Datum: front joint face z = 0, rearward −z, y up, shaft on the axis. 10,000 a year.
- Job: closes a servomotor's rear; carries bearing, brake and connectors.
- Housing: recess 79 x 8, O-ring 76 x 1.5; four M4 x 10 button screws at (±38, ±21.5).
- Bearing: 35 x 11, z +6.5 to −4.5, sliding, 136 N; O-ring 35 x 1.5 at z +1; wave washer behind, 1.7 high, 100 N.
- Brake: 67.4 across, face z −10, spigot 26.96; three M4 on radius 29 at 30°, 150°, 270°; 3 mm dowel on 28.5 at 210°; 6 N m.
- Two connector feet, 26 square, on y = 42 at x ±15.75, z −15: M2.5 on 19.8 squares, 3.5 deep, outside the seals; 16 bores.
- Winding plugs pass forward at (0, 27) and (−13, 24.3). Earth M3 at (26.5, −3).
- Cover at z −31: lugs 76.1 x 3.8, gasket 1.5 thick, M2.5 at (±28, 33.7), (±21.5, −38).
- IP54, about 110 °C.

One pressure die casting in A380 can carry all of these faces with mostly thin walls; seats, joint faces, holes and the connector pad are machined afterwards.

A 3 mm web divides the bearing side from the brake bay. Its 27 mm bore centres the brake, and a window above it passes the plugs. The bearing hub is 41 mm across, for 3 mm of wall round the seat and about 2 mm at its O-ring groove. The pilot, 78.96 mm, bears over 4 mm ahead of its O-ring groove.

The bay's roof is only about 4 mm thick under the pad, but the M2.5 holes go 5.5 mm deep with their points. A 17 mm wide keel under the inner holes keeps them blind, so water cannot follow the screws in.

The joint screws' heads cannot pass along the barrel. Behind each is a scallop 8 mm across and 13.7 mm long, where the 12.2 mm screw is laid in from the side; the key then runs straight past the barrel.

The gasket gets a rebate 1.15 mm deep, so the cover closes metal to metal.

CAD program (CadQuery, mm):

```python
"""Rear casting, with its front joint face at z = 0.

A name that ends in _Z is a station from the motor's front flange face, 110.5 ahead of the joint face; less REAR_Z, it is z on this part.
"""

import math
import cadquery as cq

SQUARE = 84
HALF = SQUARE / 2
HOUSING_L = 110.5
RIB_W = 50  # each flat, between the corner reliefs
ROOT_R = 1.5
BARREL_D = 83
LEAD_IN = 0.5
CORE_DRAFT = 2  # degrees, on cored faces
RECESS_D = 79
DOWEL_D, DOWEL_FIT = 3, 0.02  # ISO 2338, pressed into reamed holes
JOINT_SCREW_AT = (38, 21.5)
REAR_Z, REAR_L = -HOUSING_L, 31
REAR_FLANGE_T = 3.8
SKIN_DRAFT, REAR_INSET = 0.6, 0.05
SIDE_RIB_W = 35.4
PAD_W, PAD_SETBACK, PAD_ROOT_R, PAD_STOCK = 62, 1.5, 5, 0.7
SCALLOP_D, SCALLOP_L = 8, 13.7  # a joint screw is laid in here from the side
PILOT_D, PILOT_L, PILOT_BORE = RECESS_D - 0.04, 7.5, 73.8  # its land bears over 4, ahead of the O-ring
SEAL_GROOVE_D, SEAL_GROOVE_W, SEAL_GROOVE_AT = 76.6, 2, 1
WEB_AT, WEB_T = 6.2, 3  # behind the joint face
REAR_HUB_D, REAR_HUB_H, WEB_BORE = 41, PILOT_L, 27  # the web's bore pilots the brake
CREEP_GROOVE_D = 37.4  # an O-ring in the seat centres the sliding outer ring when warm, and keeps it from creeping
BAY_D, BAY_W, BAY_R = 75.4, 46, 3  # room for the brake, and for the wires under the pad
MOUTH_D, MOUTH_L = 76.2, 4.1  # takes the cover's pilot lugs
WINDOW_W, WINDOW_FLOOR, WINDOW_AT = 44.6, 22.5, 2.5  # the leads pass the web here
BOSS_D, BOSS_AT = 8.5, 2.8  # brake bosses
EARTH_AT, LOW_BOSS_AT = (26.5, -3), 4.3  # bosses of the earth screw and the brake's dowel
BRAKE_DOWEL_R = 28.5
BRAKE_DOWEL_ANGLE = 210
SAVER_AT, SAVER_D, SAVER_L = (20.5, -37.5), 4.7, 21  # cored holes in the bottom rib's corners
WIRE_HOLE, WIRE_HOLE_L = 16, 7  # under each receptacle
PAD_THREAD_L, PAD_HOLE_L = 4.3, 5.1  # M2.5
KEEL_W, KEEL_FLOOR = 17, 35.2  # keeps the inner foot screws' holes blind, as they lie outside the seals
REBATE_W, REBATE_DEPTH = 2.5, 1.15  # round the bay, for the cover's gasket
MOUTH_BEVEL = REBATE_DEPTH + 0.3
COVER_THREAD_L, COVER_HOLE_L = 6.5, 8  # M2.5
COVER_SCREWS = [(side * x, y) for x, y in ((28, 33.7), (21.5, -38)) for side in (1, -1)]
REAR_BEARING, REAR_BEARING_Z = (15, 35, 11, 21.4), -104  # 6202
CREEP_Z = REAR_BEARING_Z - REAR_BEARING[2] / 2
BRAKE_Z = -120.5
BRAKE_SCREW_R = 29
BRAKE_SCREW_ANGLE = 30
SWIVEL_Z, SWIVEL_SPACING = -125.5, 31.5
FOOT_PITCH = 19.8


def polar(radius, degrees):
    return radius * math.cos(math.radians(degrees)), radius * math.sin(math.radians(degrees))


def lean(depth, degrees):
    return depth * math.tan(math.radians(degrees))


def corners(x, y):
    return [(x, y), (-x, y), (-x, -y), (x, -y)]


JOINT_SCREWS = corners(*JOINT_SCREW_AT)
BRAKE_SCREWS = [polar(BRAKE_SCREW_R, BRAKE_SCREW_ANGLE + 120 * k) for k in range(3)]
BRAKE_DOWEL = polar(BRAKE_DOWEL_R, BRAKE_DOWEL_ANGLE)
FOOT_SCREWS = corners(FOOT_PITCH / 2, FOOT_PITCH / 2)
SWIVELS = [(side * SWIVEL_SPACING / 2, SWIVEL_Z - REAR_Z) for side in (1, -1)]  # x and z on the rear casting


def turned(*points):
    """A solid of revolution about z through (radius, z) points."""
    return cq.Workplane("XZ").polyline(points).close().revolve(360, (0, 0, 0), (0, 1, 0))


def blind_hole(d, thread_l, tap_drill, depth):
    """A tapped hole that goes down from z = 0: the thread, the drilled rest and the drill's point."""
    return turned((0, 0), (d / 2, 0), (d / 2, -thread_l), (tap_drill / 2, -thread_l), (tap_drill / 2, -depth), (0, -depth - lean(tap_drill / 2, 20)))


def placed(solid, points):
    """A copy of the solid at each point."""
    return cq.Workplane("XY").pushPoints(points).eachpoint(lambda loc: solid.moved(loc), True)


def radius_of(vertex):
    return math.hypot(vertex.X, vertex.Y)


def housing_outline():
    """The square with its four corner reliefs, with the stator's barrel in them."""
    return (
        cq.Sketch()
        .rect(SQUARE, RIB_W)
        .rect(RIB_W, SQUARE)
        .circle(BARREL_D / 2)
        .clean()
        .vertices().filter(lambda v: radius_of(v) < HALF).fillet(ROOT_R).reset()
    )


def rear_outline(inset, top):
    """Barrel and the receptacles' pad."""
    return (
        cq.Sketch()
        .circle(BARREL_D / 2 - inset)
        .push([(0, top / 2)]).rect(PAD_W - 2 * inset, top).reset()
        .clean()
        .vertices().filter(lambda v: SIDE_RIB_W / 2 + 1 < v.Y < top - 1).fillet(PAD_ROOT_R + inset).reset()
    )


def bay_outline():
    return (
        cq.Sketch()
        .push([(0, BAY_D / 4 + 0.2)]).rect(BAY_W, BAY_D / 2 + 0.4).reset()
        .vertices().fillet(BAY_R).reset()
        .circle(BAY_D / 2)
        .clean()
        .vertices().filter(lambda v: abs(radius_of(v) - BAY_D / 2) < 0.01 and v.Y > 1).fillet(BAY_R).reset()
    )


def round_the_bay(margin):
    return bay_outline().wires().offset(margin).reset().clean()


def rear_skin():
    length = REAR_L - PAD_SETBACK
    flange = cq.Workplane("XY").placeSketch(housing_outline()).extrude(REAR_FLANGE_T, taper=SKIN_DRAFT)
    body = (
        cq.Workplane("XY", origin=(0, 0, PAD_SETBACK))
        .placeSketch(rear_outline(REAR_INSET, HALF + PAD_STOCK))
        .extrude(length, taper=SKIN_DRAFT)
    )
    side_ribs = (
        cq.Workplane("XY", origin=(0, 0, PAD_SETBACK))
        .rect(SQUARE - 2 * REAR_INSET, SIDE_RIB_W - 2 * REAR_INSET)
        .extrude(length, taper=SKIN_DRAFT)
    )
    bottom_rib = (
        cq.Workplane("XY", origin=(0, -(HALF - REAR_INSET) / 2, PAD_SETBACK))
        .rect(RIB_W - 2 * REAR_INSET, HALF - REAR_INSET)
        .extrude(length, taper=SKIN_DRAFT)
    )
    return body.union(side_ribs).union(bottom_rib).union(flange).rotate((0, 0, 0), (0, 1, 0), 180)


def rear_keel():
    return (
        cq.Workplane("XY", origin=(0, (KEEL_FLOOR + HALF) / 2, WINDOW_AT))
        .placeSketch(cq.Sketch().rect(KEEL_W, HALF - KEEL_FLOOR).vertices().fillet(ROOT_R).reset())
        .extrude(REAR_L - MOUTH_L - WINDOW_AT, taper=CORE_DRAFT / 2)
        .rotate((0, 0, 0), (0, 1, 0), 180)
    )


def rear_window():
    """The leads' way through the web."""
    roof = BAY_D / 2 - 0.3
    return (
        cq.Workplane("XY", origin=(0, (WINDOW_FLOOR + roof) / 2, -WEB_AT - WEB_T - 1))
        .placeSketch(cq.Sketch().rect(WINDOW_W, roof - WINDOW_FLOOR).vertices().fillet(BAY_R).reset())
        .extrude(WEB_AT + WEB_T + 1 - WINDOW_AT, taper=CORE_DRAFT / 2)
        .cut(rear_keel())
    )


def rear_rooms():
    """The cored rooms in front of the web and behind it, less the hub and the bosses."""
    hub, wall, back = REAR_HUB_D / 2, PILOT_BORE / 2, -WEB_AT - WEB_T
    top = REAR_HUB_H + 1
    down, up = cq.Vector(0, 0, -1), cq.Vector(0, 0, 1)
    origin = cq.Vector(0, 0, 0)

    front_boss = cq.Solid.makeCone(BOSS_D / 2, BOSS_D / 2 + 0.4, WEB_AT, origin, down)
    front_bosses = [(x, y, -BOSS_AT) for x, y in BRAKE_SCREWS] + [(x, y, -LOW_BOSS_AT) for x, y in (EARTH_AT, BRAKE_DOWEL)]
    saver = cq.Solid.makeCone(SAVER_D / 2, SAVER_D / 2 - lean(SAVER_L + 1, CORE_DRAFT), SAVER_L + 1, origin, down)
    front = (
        turned((hub, top), (hub + lean(top + WEB_AT, CORE_DRAFT), -WEB_AT), (wall - lean(PILOT_L + WEB_AT, CORE_DRAFT), -WEB_AT),
               (wall + lean(top - PILOT_L, CORE_DRAFT), top))
        .edges("<Z").fillet(1)
        .cut(placed(front_boss, front_bosses))
        .union(placed(saver, [(side * SAVER_AT[0], SAVER_AT[1], 1) for side in (1, -1)]))
        .cut(rear_keel())
    )

    bay_boss = cq.Solid.makeCone(BOSS_D / 2, BOSS_D / 2 + 0.4, WEB_T, origin, up)
    bay = (
        cq.Workplane("XY", origin=(0, 0, -REAR_L))
        .placeSketch(bay_outline())
        .extrude(REAR_L + back, taper=CORE_DRAFT / 2)
        .faces(">Z").edges().fillet(0.5)
        .cut(placed(bay_boss, [(x, y, BRAKE_Z - REAR_Z) for x, y in BRAKE_SCREWS]))
        .cut(rear_keel())
    )
    return front, bay


def make_rear_casting():
    pilot, groove, seat, mouth = PILOT_D / 2, SEAL_GROOVE_D / 2, REAR_BEARING[1] / 2 + 0.005, MOUTH_D / 2
    groove_top, bevel = SEAL_GROOVE_AT + SEAL_GROOVE_W, MOUTH_BEVEL

    # the pad is milled flat
    rear = rear_skin().cut(cq.Workplane("XY").box(SQUARE, 2, REAR_L).translate((0, HALF + 1, -REAR_L / 2)))

    # pilot with its O-ring groove, and the bearing's hub
    rear = rear.union(
        turned((0, 0), (pilot, 0), (pilot, SEAL_GROOVE_AT), (groove, SEAL_GROOVE_AT), (groove, groove_top), (pilot, groove_top), (pilot, PILOT_L - LEAD_IN),
               (pilot - LEAD_IN, PILOT_L), (0, PILOT_L))
    )
    for room in (*rear_rooms(), rear_window()):
        rear = rear.cut(room)
    rear = rear.cut(
        turned((0, REAR_HUB_H), (seat + LEAD_IN, REAR_HUB_H), (seat, REAR_HUB_H - LEAD_IN), (seat, -WEB_AT), (WEB_BORE / 2, -WEB_AT),
               (WEB_BORE / 2, LEAD_IN - WEB_AT - WEB_T), (WEB_BORE / 2 + LEAD_IN, -WEB_AT - WEB_T), (0, -WEB_AT - WEB_T))
    )
    rear = rear.cut(cq.Workplane("XY", origin=(0, 0, CREEP_Z - REAR_Z)).circle(CREEP_GROOVE_D / 2).extrude(SEAL_GROOVE_W / 2, both=True))
    rear = rear.cut(turned((0, MOUTH_L - REAR_L), (mouth, MOUTH_L - REAR_L), (mouth, bevel - REAR_L), (mouth + bevel, -REAR_L), (0, -REAR_L)))
    rear = rear.cut(cq.Workplane("XY", origin=(0, 0, -REAR_L)).placeSketch(round_the_bay(REBATE_W)).extrude(REBATE_DEPTH))

    rear = (
        rear
        .cut(cq.Workplane("XY").pushPoints(JOINT_SCREWS).circle(4.5 / 2).extrude(-REAR_FLANGE_T))
        .cut(cq.Workplane("XY", origin=(0, 0, -REAR_FLANGE_T)).pushPoints(JOINT_SCREWS).circle(SCALLOP_D / 2).extrude(-SCALLOP_L))
        .cut(cq.Workplane("XY").pushPoints(BRAKE_SCREWS).circle(4 / 2).extrude(-REAR_L / 2))
        .cut(cq.Workplane("XY").pushPoints([EARTH_AT]).circle(3 / 2).extrude(-REAR_L / 2))
        .cut(cq.Workplane("XY").pushPoints([BRAKE_DOWEL]).circle((DOWEL_D - DOWEL_FIT) / 2).extrude(-REAR_L / 2))
    )

    cover_hole = blind_hole(2.5, COVER_THREAD_L, 2.05, COVER_HOLE_L).rotate((0, 0, 0), (1, 0, 0), 180)
    rear = rear.cut(placed(cover_hole.val(), [(x, y, -REAR_L) for x, y in COVER_SCREWS]))

    pad_hole = blind_hole(2.5, PAD_THREAD_L, 2.05, PAD_HOLE_L).rotate((0, 0, 0), (1, 0, 0), -90)
    rear = rear.cut(cq.Workplane("XZ", origin=(0, HALF, 0)).pushPoints(SWIVELS).circle(WIRE_HOLE / 2).extrude(WIRE_HOLE_L))
    return rear.cut(placed(pad_hole.val(), [(x + dx, HALF, z + dz) for x, z in SWIVELS for dx, dz in FOOT_SCREWS]))


result = make_rear_casting()
```
